This leg carries one corner of a toy workbench, 450 mm from the floor to the underside of the worktop, and takes up to 200 N when a child leans there. Heights are from the floor, offsets from the leg's centreline. A moulded foot covers the lowest 35 mm: its rim is 30 mm square outside, and its socket is 26 mm square at the mouth, 25.4 mm at the bottom and 33 mm deep. A long apron lies on the front face, with M5 bolts on the centreline at 406 and 434 mm. A side apron lies on the left face, with 3 mm wood screws 5 mm forward of centre at 399 and 441 mm, reaching 18 mm in. The worktop's 3.5 mm screw enters 28 mm from above, 6 mm left of centre. At 157 mm a threaded bush, 18 mm across and 15 mm long, sits flush in the rear face; its 12 mm bolt comes through by 0.2 mm. Indoor use; 40,000 a year.

Five fixings meet in the top 60 mm, so the leg is a solid 30 mm square of pine, with the grain upright. It is sawn, rebated and drilled. The M5 holes are 5.5 mm and run right through. The worktop's pilot hole passes the upper one with 2 mm of wood between them, and the side pilots pass above and below the pair.

The lower end is rebated to a 25 mm square tenon, 32 mm long. It stops 1 mm short of the socket's floor, so the shoulder stands on the foot's rim and the outside stays flush.

At 157 mm an 18.1 mm hole, 15 mm deep, takes the bush with room for glue. It continues as a 13 mm hole to the front, chamfered to 15 mm. This is the weakest section: about 430 mm² remain, and 200 N gives 0.5 MPa. The long edges are rounded to 2 mm for children's hands.

The model, in OpenSCAD:

```openscad
// Left-hand leg. Its shoulder stands on the rim of the foot; its outer faces look to -y and, by hand, to -x or +x.

$fn = 96;

GLUE = 0.1;
PILOT = 2;
LONG_PILOT = 2.4;
BOLT_HOLE = 5.5;
PLAY_HOLE = 13;
TOP_T = 15;
LEG = 30;
LEG_H = 450;
LEG_R = 2;
APRON_H = 60;
APRON_T = 12;
APRON_Z = LEG_H - APRON_H / 2;
FOOT_H = 35;
TENON = 25;
TENON_L = 32;
LEG_BOLT_DZ = 14;
SIDE_SCREW_DZ = 21;
SIDE_SCREW_OUT = 5;
TOP_SCREW_OUT = 6;
SIDE_SCREW_L = 30;
TOP_SCREW_L = 35;
TOP_BORE_DEPTH = 8;
TRAY_Z = 157;
BUSH_D = 18;
BUSH_L = 15;
LEG_SINK = 15;
SIDE_PILOT = SIDE_SCREW_L - APRON_T + 1;
TOP_PILOT = TOP_SCREW_L - TOP_T + TOP_BORE_DEPTH + 0.5;

hand = -1;

eps = 0.01;

// Each of these places its children on a face, with +z pointing into the leg.
module front(z) {
    translate([0, -LEG / 2, z]) rotate([-90, 0, 0]) children();
}

module back(z) {
    translate([0, LEG / 2, z]) rotate([90, 0, 0]) children();
}

module side(y, z) {
    translate([hand * LEG / 2, y, z]) rotate([0, -hand * 90, 0]) children();
}

module top(x) {
    translate([x, 0, LEG_H]) rotate([180, 0, 0]) children();
}

module hole(d, depth = LEG + eps) {
    translate([0, 0, -eps]) cylinder(d = d, h = depth + eps);
}

module csk_hole(d, csk_d) {
    hole(d);
    // 90 degree countersink
    translate([0, 0, -eps])
        cylinder(r1 = csk_d / 2 + eps, r2 = 0, h = csk_d / 2 + eps);
}

module tenon() {
    translate([-TENON / 2, -TENON / 2, FOOT_H - TENON_L])
        cube([TENON, TENON, TENON_L + eps]);
}

module blank() {
    translate([0, 0, FOOT_H])
        linear_extrude(LEG_H - FOOT_H)
            offset(r = LEG_R) offset(delta = -LEG_R)
                square(LEG, center = true);
    tenon();
}

module leg() {
    difference() {
        blank();

        for (k = [-1, 1])
            front(APRON_Z + k * LEG_BOLT_DZ) hole(BOLT_HOLE);

        front(TRAY_Z) csk_hole(PLAY_HOLE, LEG_SINK);
        back(TRAY_Z) hole(BUSH_D + GLUE, BUSH_L);

        for (k = [-1, 1])
            side(-SIDE_SCREW_OUT, APRON_Z + k * SIDE_SCREW_DZ) hole(PILOT, SIDE_PILOT);

        top(hand * TOP_SCREW_OUT) hole(LONG_PILOT, TOP_PILOT);
    }
}

leg();
```
